The front cross tube of an underwater robot's deck is open at both ends, and each end needs a welded closure that keeps the tube dry at 30 m depth. The tube is S235, 30 × 40 mm outside with a 4 mm wall and 6 mm outside corners, cut square; the closure may stand out up to 5 mm beyond the cut. Seven 7 mm holes in the tube's top wall stay open until the welding is done, and then take sealed rivet nuts. The closure carries only the water's 3 bar, sits in silty fresh water under paint, and 120 a year are wanted.

A flat plate does this job. Its free span is the tube's inside, 22 × 32 mm. With 3.04 mm of thickness, 3 bar gives about 0.5 × 0.3 × 22² / 3.04² = 8 MPa, so strength doesn't decide the gauge; the plate only has to be thick enough to weld to a 4 mm wall without burning through.

The outline follows the tube's outside, 30 × 40 mm with 6 mm corners. The plate can then be lined up by touch, and no edge stands out to catch weed or a hand. S235 matches the tube for welding and for the paint.

Laser cutting gives the rounded outline in one pass, and no bend or hole is needed: the hot air leaves by the tube's own holes while the last seam is closed.

The part in FreeCAD (millimetres):

```python
"""Deck cap."""

import FreeCAD as App
import Part
from FreeCAD import Vector

T3 = 3.04
DECK_FRONT_TUBE = (30, 40, 4)
TUBE_CORNER = 1.5  # outside radius, in walls

w, h, wall = DECK_FRONT_TUBE

plate = Part.makeBox(w, h, T3, Vector(-w / 2, -h / 2, 0))
corners = [e for e in plate.Edges if e.BoundBox.ZLength > T3 / 2]

result = plate.makeFillet(TUBE_CORNER * wall, corners)
Part.show(result)
```
